Behind the thin plastic front of a fluid tower, this part takes the load of a row of up to four hand-turned valves at 53 mm pitch, so that the plastic carries none of it. Each valve has two M2.5 screws at (−8, 8) and (8, −8) from its axis, which reach up to 5.1 mm past the plastic's rear face; two M4 standoffs behind, 44 mm either side of the row's middle, hold the part to the tower. Users turn the knobs with up to 0.3 N m and push or pull a valve with 20 N, the plastic lies flat against the front face, and 100 are needed a year.

Twenty newtons on an end valve, 35.5 mm outside its standoff, decide the thickness. A strip 28 wide and 4 thick in aluminium 5052-H32 gives by 0.1 mm; 2 mm sheet would give by 0.8 mm, and the knobs would feel loose. Four millimetres also hold nearly nine turns of M2.5 thread, so no nuts are needed behind the front.

Turning a knob loads each of its screws, 22.6 mm apart, with 0.3 N m / 22.6 mm = 13 N, which is little.

The rail is laser cut to 190 × 28 mm, then tapped and countersunk in a jig. The M4 screws are countersunk because the plastic front lies flat on them. They sit between the valve positions, clear of the M2.5 threads. All rails have eight threads, and a row of three valves leaves two of them empty, so one part serves every row.

CAD program (CadQuery, mm):

```python
"""Valve rail."""

import cadquery as cq

CLEAR = {2: 2.4, 2.5: 2.9, 3: 3.4, 4: 4.5, 5: 5.5, 6: 6.6}
SUNK_HEAD = 2.24  # ISO 10642, in diameters
VALVE_PITCH = 53
VALVE_SCREW = 8
VALVE_RAIL_L = 190
VALVE_RAIL_W = 28
VALVE_RAIL_T = 4
STANDOFF_X = 44

VALVE_XS = [VALVE_PITCH * (k - 1.5) for k in range(4)]
VALVE_SCREWS = [(-VALVE_SCREW, VALVE_SCREW), (VALVE_SCREW, -VALVE_SCREW)]

rail = (
    cq.Workplane("XY")
    .rect(VALVE_RAIL_L, VALVE_RAIL_W)
    .extrude(-VALVE_RAIL_T)
    .edges("|Z")
    .fillet(3)
    .faces(">Z")
    .workplane(origin=(0, 0, 0))
    .pushPoints([(x + a, b) for x in VALVE_XS for a, b in VALVE_SCREWS])
    .hole(2.5)
    .faces(">Z")
    .workplane(origin=(0, 0, 0))
    .pushPoints([(x, 0) for x in (-STANDOFF_X, STANDOFF_X)])
    .cskHole(CLEAR[4], SUNK_HEAD * 4, 90)
)

result = rail
```
